A robot arm's first two joints, one vertical and one horizontal, meet in this link, and it houses both drives. From the point where the axes cross, the first drive seats 163 mm below and the second 87 mm to the side. Both have a 121 mm spigot and twelve M5 screws on a 132 mm circle. They reach inward 113 and 126 mm, plugs included.

On the side, the drive's flange is 147 mm across, a seal 149 mm across and 8 mm wide follows it, and the upper arm turns at 125 mm. Below, a ring of 148 mm bore slips over the link's end by 8 mm. Cables run between the drives, whose boards need access. Peak torque is 459 N m. We need 60 a year.

The drives set the size: two 156 mm barrels that meet square, with a 4 mm wall that leaves room for boards and wiring. A hollow like this is cast, in A356 round a sand core; at 60 a year a sand pattern is tooling enough. Bending at 459 N m gives about 6.5 MPa in the barrel, so stiffness and castability rule, not strength.

Metal is thick only where screws need it. The lower seat ring is 11 mm deep and the side one 14 mm, each bored 121.06 mm and tapped for twelve M5. The lower end is turned down to 148 mm over 8 mm for the ring. The side barrel is bored for the flange and seal and ends at 124 mm, 1 mm clear of the upper arm.

The outer corner is cut off at 45 degrees, which opens a way to both boards. Four M4 bosses take its cover. The inside of the bend is rounded so that the wall flows smoothly.

The model, in build123d:

```python
"""Shoulder."""

import functools
import math
from types import SimpleNamespace as Sizes
from build123d import *

SHOULDER_H = 245
FOREARM = 540
CASE_FLANGE = 3
PILOT = 2
SPACER_H = 11
FLANGE_SCREWS = 12
LINK_SCREWS = 8
MARK_D, MARK_DEPTH, MARK_BACK = 2.5, 1.5, 5  # a dimple on each side of a joint's seam; the two are in line at the axis's zero
PLUGS = {  # the sockets on the two sizes of driver board
    "large": {"motor": (-3, -34), "supply in": (-32, -8), "supply out": (-32, 6), "bus in": (2, 35), "bus out": (16, 32), "brake": (31, -17), "encoder": (28, -4), "gauges": (31, 13), "light": (-9, 35)},
    "small": {"motor": (-2, -23), "supply in": (-24, -7), "supply out": (-24, 5), "bus in": (1, 25), "bus out": (13, 21), "brake": (22, -12), "encoder": (18, -2), "gauges": (23, 10)}}


def drive_sizes(**given):
    """One size of joint drive. z runs toward the output from the seat of the reducer's flange."""
    s = Sizes(**{"build": given["name"], **given})
    s.disc_z = s.out_z + s.disc_t
    s.face = s.disc_z - PILOT  # the next link's end face
    s.rim = s.face - 1  # the end of the link that holds the drive
    s.stack_z = s.input_z - 0.5 - s.stack
    s.hub_z = s.input_z - s.stack - 2
    s.wall_z = s.stack_z - s.winding - 1
    s.back_z = s.wall_z - s.bearing[2] - 1
    s.brake_z = s.back_z - s.brake_h
    s.board_z = s.brake_z - SPACER_H
    s.ring_d = s.bearing[0] + 8
    s.lead_r = s.board_pcd / 2 - 1
    s.reader_r = s.ring_d / 2 + 4.3
    s.shaft_end = s.brake_z - 4.5
    s.hub_bore = s.bearing[0] - 0.5
    s.plugs = PLUGS[s.board_name]
    return s


LARGE = drive_sizes(
    name="32", ratio=120, rated=178, peak=459, speed=120, barrel=156, reducer_grams=(3060, 900, 400),
    flange=147, flange_t=11, pcd=132, flange_screw=(5, 25), body=115, depth=32.5, spigot=121, seat_t=14,
    out_z=25, out_d=97, out_pcd=72, out_n=12, out_screw=(5, 20), shaft=44, bore=36, input_z=-39.5, input_d=54, input_pcd=45, input_screw=(4, 22),
    motor=100, stack=15, winding=6, gap_d=75, rotor_bore=62, torque=2.4, watts=600, motor_grams=(509, 177), tail=106,
    bearing=(35, 47, 7), bearing_name="6807", shaft_bore=25, tube=(22, 17), tube_bearing=(20, 27, 4), tube_bearing_name="6704ZZ", brake_h=16, brake_torque=3.2, brake_grams=420,
    board=84, board_pcd=74, board_hole=26, board_screw=35, board_name="large",
    disc=120, disc_t=12, slot=(84, 96), link_pcd=107, link_screw=(6, 20), web=10, web_bore=92, dowel=4, seal=(149, 8))
MEDIUM = drive_sizes(
    name="25", ratio=100, rated=87, peak=204, speed=180, barrel=124, reducer_grams=(1428, 420, 190),
    flange=115, flange_t=9, pcd=102, flange_screw=(4, 20), body=90, depth=27.5, spigot=94, seat_t=10,
    out_z=21, out_d=76, out_pcd=57, out_n=12, out_screw=(4, 16), shaft=35, bore=29, input_z=-33.5, input_d=42, input_pcd=35.5, input_screw=(3, 25),
    motor=85, stack=18, winding=5.5, gap_d=63, rotor_bore=51, torque=1.9, watts=600, motor_grams=(440, 166), tail=90,
    bearing=(25, 37, 7), bearing_name="6805", shaft_bore=19, tube=(16, 12), tube_bearing=(15, 21, 4), tube_bearing_name="6702ZZ", brake_h=16, brake_torque=3.2, brake_grams=420,
    board=84, board_pcd=74, board_hole=26, board_screw=35, board_name="large",
    disc=92, disc_t=11, slot=(66, 74), link_pcd=83, link_screw=(5, 16), web=8, web_bore=71, dowel=4, seal=(117, 7))
SMALL = drive_sizes(
    name="17", ratio=100, rated=31, peak=70, speed=180, barrel=93, reducer_grams=(680, 200, 90),
    flange=84, flange_t=7, pcd=74, flange_screw=(3, 16), body=64, depth=28.5, spigot=68, seat_t=8,
    out_z=20, out_d=54, out_pcd=40, out_n=12, out_screw=(3, 16), shaft=24, bore=19, input_z=-35.5, input_d=32, input_pcd=25.5, input_screw=(3, 16),
    motor=60, stack=10, winding=4.5, gap_d=43, rotor_bore=33, torque=0.5, watts=160, motor_grams=(140, 54), tail=64,
    bearing=(17, 26, 5), bearing_name="6803", shaft_bore=12.5, tube=(10, 7), tube_bearing=(9, 14, 4.5), tube_bearing_name="679ZZ", brake_h=12, brake_torque=0.7, brake_grams=170,
    board=62, board_pcd=53, board_hole=12, board_screw=30, board_name="small",
    disc=66, disc_t=10, slot=(46, 52), link_pcd=59, link_screw=(4, 16), web=8, web_bore=50, dowel=3, seal=(86, 6))
J1_SEAT = 79
J2_SEAT = 90
J4_SEAT = 115
J5_SEAT = 68
FOREARM_END = 470  # the wrist housing is bolted on here, so that the forearm stands on the mill
BASE_RING = (148, 154, 8)
CAST_R = 2.5  # inside corners of the castings
LINK_WALL = 4
COVER_BOSS = 9
ALONG_Y, FLIPPED = Rot(-90, 0, 0), Rot(180, 0, 0)


def elbow_rows(d, down, out, throat):
    """Sections of two barrels that meet square: (y, z) on the inside of the bend, (y, z) on its outside, half width."""
    r, crown = d / 2, 0.36 * d
    rows = [(r, -down, -r, -down, r)]
    for k in range(5):
        c, s = math.cos(k * math.pi / 8), math.sin(k * math.pi / 8)
        rows.append((r + throat * (1 - c), -r - throat * (1 - s), -r + crown * (1 - c), r - crown * (1 - s), r))
    return (*rows, (out, -r, out, r, r))


def slant(y, z, angle):
    """The plane on which a link's outer corner is cut off; its normal is turned by angle from +y toward +z."""
    return Plane((0, y, z), (1, 0, 0), (0, math.cos(math.radians(angle)), math.sin(math.radians(angle))))


FOREARM_ROWS = tuple((r, z, -r, z, r) for r, z in ((62, J4_SEAT - MEDIUM.rim), (62, 135), (57, 215), (50, 320), (46.5, 410), (46.5, FOREARM_END)))
SHOULDER = Sizes(rows=elbow_rows(LARGE.barrel, SHOULDER_H - J1_SEAT - CASE_FLANGE, J2_SEAT + LARGE.rim, 22), wall=LINK_WALL, mark=-1, flanges=[],
                 seats=[(LARGE, Pos(0, 0, J1_SEAT - SHOULDER_H) * FLIPPED, (BASE_RING[0], BASE_RING[2])), (LARGE, Pos(0, J2_SEAT, 0) * ALONG_Y, None)],
                 covers=[(slant(-9, 9, 135), 4, ((-58, -42), (58, -42), (-58, 42), (58, 42)))])
LOWER = Sizes(rows=FOREARM_ROWS, wall=LINK_WALL, mark=-1, seats=[(MEDIUM, Pos(0, 0, J4_SEAT) * FLIPPED, None)], flanges=[], covers=[])
HOUSING = Sizes(rows=elbow_rows(SMALL.barrel, FOREARM - FOREARM_END, J5_SEAT + SMALL.rim, 12), wall=LINK_WALL, mark=-1,
                seats=[(SMALL, Pos(0, J5_SEAT, 0) * ALONG_Y, None)], flanges=[(SMALL, Pos(0, 0, FOREARM_END - FOREARM - SMALL.face))],
                covers=[(slant(-3, 3, 135), 3, ((-39, 0), (39, 0)))])
CLEAR = {2: 2.4, 3: 3.4, 4: 4.5, 5: 5.5, 6: 6.6, 8: 9, 10: 11}
X = Vector(1, 0, 0)
Z = Vector(0, 0, 1)
UP = (Align.CENTER, Align.CENTER, Align.MIN)
CUT = Mode.SUBTRACT


def facing(at, way):
    return Plane(origin=tuple(at), z_dir=tuple(way)).location


def circle_of(pcd, count, z=0, start=0):
    return [(pcd / 2 * math.cos(a), pcd / 2 * math.sin(a), z) for a in (math.radians(start + 360 * k / count) for k in range(count))]


def rods(d, spots, way, length, mode=Mode.ADD):
    with Locations(*[facing(spot, way) for spot in spots]):
        Cylinder(d / 2, length, align=UP, mode=mode)


def holes(d, spots, way, depth):
    rods(d, spots, way, depth, CUT)


def outline(points, plane=Plane.XY, r=0):
    with BuildSketch(plane, mode=Mode.PRIVATE) as sketch:
        with BuildLine():
            Polyline(*points, close=True)
        make_face()
        if r:
            fillet(sketch.vertices(), r)
    return sketch.sketch


def turned(profile, mode=Mode.ADD):
    """Revolves (diameter, z) points about z."""
    revolve(outline([(d / 2, z) for d, z in profile], Plane.XZ), Axis.Z, mode=mode)


def sleeve(inside, outside, z0, z1, mode=Mode.ADD):
    turned([(inside, z0), (outside, z0), (outside, z1), (inside, z1)], mode)


def slopes_of(rows):
    """The step from each row to the next, and the rates at each row of curves that pass through all rows and never overshoot them."""
    steps = [(math.dist(a[:2], b[:2]) + math.dist(a[2:4], b[2:4])) ** 0.8 for a, b in zip(rows, rows[1:])]
    rates = [[(v - u) / h for u, v in zip(a, b)] for a, b, h in zip(rows, rows[1:], steps)]
    inner = [[2 * p * q / (p + q) if p * q > 1e-9 else 0 for p, q in zip(a, b)] for a, b in zip(rates, rates[1:])]
    return steps, [rates[0], *inner, rates[-1]]


def thinned(rows, wall):
    """The rows of the room that lies one wall inside."""
    out = []
    for row, rate in zip(rows, slopes_of(rows)[1]):
        ends = [Vector(*row[:2]), Vector(*row[2:4])]
        normals = [Vector(-rate[i + 1], rate[i]).normalized() for i in (0, 2)]
        a, b = (end + n * wall * math.copysign(1, n.dot(far - end)) for end, far, n in zip(ends, ends[::-1], normals))
        out.append((a.X, a.Y, b.X, b.Y, row[4] - wall))
    return out


@functools.cache
def skin(rows, wall=0):
    """A link's outer body, lofted through one ellipse a row; with wall, the room inside it."""
    rows = thinned(rows, wall) if wall else rows
    steps, slopes = slopes_of(rows)
    faces = []
    for a, b, p, q, h in zip(rows, rows[1:], slopes, slopes[1:], steps):
        span = (a, [v + h * r / 3 for v, r in zip(a, p)], [v - h * r / 3 for v, r in zip(b, q)], b)
        for side in (2, -2):  # four points with these weights give half an ellipse
            net = [[(0, y0, z0), (side * w, y0, z0), (side * w, y1, z1), (0, y1, z1)] for y0, z0, y1, z1, w in span]
            faces.append(Face.make_bezier_surface(net, [[1, 1 / 3, 1 / 3, 1]] * 4))
    for y0, z0, y1, z1, w in (rows[0], rows[-1]):
        rim = [Edge.make_bezier((0, y0, z0), (side * w, y0, z0), (side * w, y1, z1), (0, y1, z1), weights=[1, 1 / 3, 1 / 3, 1]) for side in (2, -2)]
        faces.append(Face(Wire(rim)))
    return Solid(Shell(faces))


def seat_depth(s, step):
    """z, in the drive's coordinates, of the back of the ring that it is screwed to."""
    return -CASE_FLANGE - (step[1] + 3 if step else s.seat_t)


def web_back(s):
    return s.disc_z + s.web


def cover_spots(plane, spots, lift=0):
    return [plane.from_local_coords((u, v, lift)) for u, v in spots]


def corner(plane, lift=0):
    """All that a cover's plane cuts off."""
    return plane * Solid.make_cylinder(150, 120, Plane.XY.offset(lift))


def link_room(link):
    """The hollow of a link: inside its wall, less the seat rings, the flange webs and the cover's bosses."""
    with BuildPart(mode=Mode.PRIVATE) as room:
        add(skin(link.rows, link.wall))
        for s, at, step in link.seats:
            with Locations(at):
                holes(s.barrel + 12, [(0, 0, seat_depth(s, step))], Z, 70)
        for s, at in link.flanges:
            with Locations(at):
                holes(s.barrel + 12, [(0, 0, web_back(s))], -Z, 30)
        if link is LOWER:
            holes(SMALL.barrel + 12, [(0, 0, FOREARM_END - SMALL.web)], Z, 30)
        fillet(room.faces().filter_by(GeomType.PLANE).edges(), CAST_R)
        for plane, d, spots in link.covers:
            holes(3 * d + 2, cover_spots(plane, spots, 6), -plane.z_dir, 6 + COVER_BOSS)
    return room.part


def seat_profile(s, step):
    """What is machined away for a drive: the spigot's bore, the room for the flange, the seal's bore."""
    low, bore = seat_depth(s, step) - 0.5, s.spigot + 0.06
    profile = [(0, low), (bore, low), (bore, -CASE_FLANGE - 0.4), (bore + 0.8, -CASE_FLANGE)]
    if step:
        return [*profile, (0, -CASE_FLANGE)]
    seal, seal_z = s.seal[0], s.rim - s.seal[1]
    return [*profile, (s.flange + 0.6, -CASE_FLANGE), (s.flange + 0.6, seal_z), (seal, seal_z), (seal, s.rim - 0.4), (seal + 0.8, s.rim), (0, s.rim)]


def link_screws(s, z):
    return circle_of(s.link_pcd, LINK_SCREWS, z, 180 / LINK_SCREWS)


def output_flange(s, depth):
    """Pilot, screw holes and dowel hole of a face that is bolted to a sensor disc."""
    pilot = s.disc + 0.06
    turned([(0, s.face), (pilot + 0.8, s.face), (pilot, s.face + 0.4), (pilot, s.disc_z), (0, s.disc_z)], CUT)
    holes(CLEAR[s.link_screw[0]], link_screws(s, s.face), Z, PILOT + depth + 0.2)
    holes(s.dowel + 0.02, [(s.link_pcd / 2, 0, s.face)], Z, PILOT + depth + 0.2)


def zero_marks(link):
    """Where a link's dimples lie: on its flank, beside each seam that turns."""
    ends = [(s, at, s.rim - MARK_BACK) for s, at, step in link.seats if not step] + [(s, at, s.face + MARK_BACK) for s, at in link.flanges if link is not HOUSING]
    return [(at * Pos(link.mark * s.barrel / 2, 0, z)).position for s, at, z in ends]


def dimples(spots, way):
    holes(MARK_D, [Vector(spot) - way for spot in spots], way, MARK_DEPTH + 1)


link = SHOULDER

with BuildPart() as casting:
    add(skin(link.rows))
    add(link_room(link), mode=CUT)
    for plane, d, spots in link.covers:
        add(corner(plane), mode=CUT)
        holes(d, cover_spots(plane, spots), -plane.z_dir, COVER_BOSS + 0.2)
    for s, at, step in link.seats:
        with BuildPart(mode=Mode.PRIVATE) as seat:
            turned(seat_profile(s, step))
            rods(s.flange_screw[0], circle_of(s.pcd, FLANGE_SCREWS, -CASE_FLANGE), -Z, -CASE_FLANGE - seat_depth(s, step) + 0.2)
            if step:
                sleeve(step[0], s.barrel + 10, -CASE_FLANGE - step[1], -CASE_FLANGE)
        add(at * seat.part, mode=CUT)
    for s, at in link.flanges:
        with BuildPart(mode=Mode.PRIVATE) as flange:
            rods(s.disc + 2, [(0, 0, s.face)], Z, PILOT + s.web + 0.1)
            blank = flange.part
            output_flange(s, s.web)
            holes(s.web_bore, [(0, 0, s.face)], Z, 30)
        add(at * (blank - flange.part), mode=CUT)
    dimples(zero_marks(link), -link.mark * X)

result = casting.part
```
